A battery pack lies on the floor of a crawler's aluminium hull and needs something soft under it, against knocks and rattle.

The pack is 99 mm wide, 147 mm long and 34 mm high. From the floor to the frame above it there are 36 mm. The pocket is 102 mm wide. Its front wall meets the floor in an R8.5 fillet, and the pack's front end stands 4.5 mm from that wall, so the pack must be held up off the fillet. Double-sided tape will hold pack and pad, and both must peel off for service. The hull is split lengthwise down the middle of this floor: pack and pad go into the right half, and the left half then slides on from the side. The space is dry and sealed. Quantity: 150 a year.

The height decides the thickness. The pack's front edge reaches 4 mm into the R8.5 fillet, where the floor has risen 8.5 - √(8.5² - 4²) = 1.0 mm. The frame leaves 2 mm in all. Foam 1.5 mm thick lifts the pack over the fillet and leaves 0.5 mm above it. The tape, one layer under the pad and one on top, comes out of that: at 0.1 mm a layer, 0.3 mm is left. Under the pad, the tape covers only what lies on the hull's right half, so that the left half can slide in beneath the rest.

The outline is 95 x 143 mm, 2 mm inside the pack on every side, so no edge sticks out to catch when the pack goes in. The pad's own front edge lies where the fillet rises only about 0.2 mm, which the foam takes up. The corners are rounded to 5 mm. A plain sheet shape like this is laser cut, with no die to make.

The model, in build123d:

```python
"""Battery pad."""

from build123d import *

BATTERY = (99, 147, 34)
PAD_T = 1.5


def outline(corners, plane=Plane.XY):
    """A polygon on a plane; a third number rounds that corner."""
    with BuildSketch() as sketch:
        Polygon(*[c[:2] for c in corners], align=None)
        for c in corners:
            if len(c) > 2 and c[2]:
                fillet(sketch.vertices().sort_by_distance((*c[:2], 0))[0], c[2])
    face = sketch.face()
    return plane * (face if face.normal_at().Z > 0 else -face)


def window(u, v, r=0, plane=Plane.XY):
    return outline([(u[0], v[0], r), (u[1], v[0], r), (u[1], v[1], r), (u[0], v[1], r)], plane)


with BuildPart() as pad:
    extrude(window((2 - BATTERY[0] / 2, BATTERY[0] / 2 - 2), (2 - BATTERY[1] / 2, BATTERY[1] / 2 - 2), 5), PAD_T)

result = pad.part
```
